- Carries three servo motors on the rear end of a robot's forearm, in line with three shafts inside it.
- Datum: the middle motor's axis; x across, y along the row, z from the forearm's face toward the motors.
- Motors: at y −150, 0 and 150. Each has a 130 mm square flange, a 110 mm pilot and four M8 screws on a 130 mm circle, at 45°. Each weighs 12 kg.
- Forearm: aluminium rear face, 200 by 515 mm. M10 threads at x ±80, y ±55 and ±190; two 8 mm dowels at x ±80, y 0.
- Couplings between motors and shafts bear 0.2 mm of offset. Each has a clamp screw 12 mm in from the motor's flange and 23 mm off the axis toward −y, turned from the +x side with a 6 mm hexagon key.
- Dust must stay out.
- We need 300 a year.

Alignment is the main demand: the couplings forgive only 0.2 mm. So the three pilots are milled in one clamping, and two reamed holes place the plate on the forearm's dowels.

I use 20 mm 6061-T6. It is light on a moving arm, expands like the forearm, and gives the M8 motor screws more than 2 diameters of thread without nuts. The blank, 200 × 514 mm with 55 mm corners, is laser-cut and held down through its own eight screw holes for milling.

Three ports run in from one long edge so that a key can reach each clamp screw. They are M12 threads for plugs, which keep the dust out. A port must lie in the plate's mid-thickness, 10 mm from the motor's flange, so it misses the screw's line by 2 mm. The hole is 10.25 mm wide, and a ball-ended key takes up the difference.

The part in OpenSCAD (millimetres):

```openscad
// Motor plate.

$fn = 96;

eps = 0.01;

LEAD_IN = 0.5;

PORT_PITCH = 1.75;  // M12
SCREW_CLEAR = 11;   // M10

// the wrist motor
MOTOR_PILOT = 110;
MOTOR_PCD = 130;
MOTOR_SCREW = 8;

COUPLING_SCREW_Y = 23;
PLATE_SIZE = [200, 514];
PLATE_CORNER = 55;
PLATE_T = 20;
MOTOR_PITCH = 150;
DOWEL_PITCH = 160;
DOWEL_D = 8;
PORT_THREAD = 12;
PORT_DEPTH = 54;
PORT_THREAD_DEPTH = 15;

function row(count, pitch) = [for (k = [0 : count - 1]) (k - (count - 1) / 2) * pitch];

module oblong(size, radius) {
    offset(r = radius, $fn = 240)
        square([size.x - 2 * radius, size.y - 2 * radius], center = true);
}

module through_hole(d) {
    translate([0, 0, -eps])
        cylinder(d = d, h = PLATE_T + 2 * eps);
}

// A motor's pilot bore, with a lead-in at its mouth
module motor_pilot() {
    r = MOTOR_PILOT / 2;
    rotate_extrude($fn = 240)
        polygon([
            [0, -eps],
            [r, -eps],
            [r, PLATE_T - LEAD_IN],
            [r + LEAD_IN + eps, PLATE_T + eps],
            [0, PLATE_T + eps]
        ]);
}

// A plugged hole for the key of a coupling's clamp screw
module port() {
    translate([PLATE_SIZE.x / 2, -COUPLING_SCREW_Y, PLATE_T / 2])
        rotate([0, 90, 0]) {
            translate([0, 0, -PORT_DEPTH])
                cylinder(d = PORT_THREAD - PORT_PITCH, h = PORT_DEPTH + eps);
            translate([0, 0, -PORT_THREAD_DEPTH])
                cylinder(d = PORT_THREAD, h = PORT_THREAD_DEPTH + eps);
        }
}

module motor_threads() {
    for (a = [45 : 90 : 315])
        rotate([0, 0, a])
            translate([MOTOR_PCD / 2, 0, 0])
                through_hole(MOTOR_SCREW);
}

module motor_plate() {
    difference() {
        linear_extrude(PLATE_T)
            oblong(PLATE_SIZE, PLATE_CORNER);

        for (y = row(3, MOTOR_PITCH))
            translate([0, y, 0]) {
                motor_pilot();
                port();
                motor_threads();
            }

        for (x = row(2, DOWEL_PITCH)) {
            // screw holes: they stand clear of the couplings' ports
            for (y = concat(row(2, 110), row(2, 380)))
                translate([x, y, 0])
                    through_hole(SCREW_CLEAR);

            // dowel holes
            translate([x, 0, 0])
                through_hole(DOWEL_D + 0.03);
        }
    }
}

motor_plate();
```
